A small gear reducer has to hang, output down, over a hole in a robot's cast base that is too large for it. This part joins the two. The datum is the top face of the base's boss.

- Base: bore 64 mm, 14 mm deep; flat face out to 48 mm radius; four M5 threads at 40 mm radius, 90° apart.
- Reducer: 60 mm round at the front, with a pilot 39.97 mm in diameter and 3 mm long; four M5 threads, 10 mm deep, at 26 mm radius. Further up its body is 60 mm square and 79 mm over the corners, which lie in line with its threads.
- Reducer and ring are joined first, then lowered together through a 93 mm hole and screwed down from above.
- It must centre the reducer on the bore.
- Loads: 17 N m and 2 kN up or down.
- 300 a year.

Everything that locates here is round and concentric, so the ring is turned from 6061 tube and its holes are drilled in a jig.

A spigot 63.88 mm across and 3 mm deep centres it in the base, and the 40 mm bore takes the reducer's pilot. The flange is 92 mm across, the most that still passes the 93 mm hole with some clearance, and 8 mm thick.

Two sets of four 5.5 mm holes share the ring. Those at 26 mm radius hold the reducer from below; their heads reach 30.3 mm and so lie on the spigot's face, inside the base's bore. Those at 40 mm radius hold the ring down. They are turned by 45° from the first set, so they face the flats of the reducer's square body, and a straight driver passes beside it.

The part in CadQuery (millimetres):

```python
"""Adaptor ring. Origin on the boss of the base."""

from math import cos, radians, sin
import cadquery as cq

CLEAR = {3: 3.4, 4: 4.5, 5: 5.5, 6: 6.6, 8: 9}
SLIP = 0.03  # a pilot is this much under its H7 bore
LEAD = 0.5
BOSS_BORE = 64
BOSS_SCREW_R = 40
ADAPTOR_R, ADAPTOR, ADAPTOR_SPIGOT = 46, 8, 3
TOOL_PILOT = 40
TOOL_SCREW_R = 26


def polar(radius, angle):
    return radius * cos(radians(angle)), radius * sin(radians(angle))


TOOL_SCREWS = [polar(TOOL_SCREW_R, 45 + 90 * k) for k in range(4)]
ADAPTOR_SCREWS = [polar(BOSS_SCREW_R, 90 * k) for k in range(4)]

bore, spigot = TOOL_PILOT / 2, (BOSS_BORE - 4 * SLIP) / 2
ring = (
    cq.Workplane("XZ")
    .polyline([
        (bore, -ADAPTOR_SPIGOT),
        (spigot - LEAD, -ADAPTOR_SPIGOT),
        (spigot, LEAD - ADAPTOR_SPIGOT),
        (spigot, 0),
        (ADAPTOR_R, 0),
        (ADAPTOR_R, ADAPTOR - LEAD),
        (ADAPTOR_R - LEAD, ADAPTOR),
        (bore + LEAD, ADAPTOR),
        (bore, ADAPTOR - LEAD),
    ])
    .close()
    .revolve(360, (0, 0, 0), (0, 1, 0))
    .faces(">Z")
    .workplane(origin=(0, 0, ADAPTOR))
    .pushPoints(TOOL_SCREWS + ADAPTOR_SCREWS)
    .hole(CLEAR[5])
)

result = ring
```
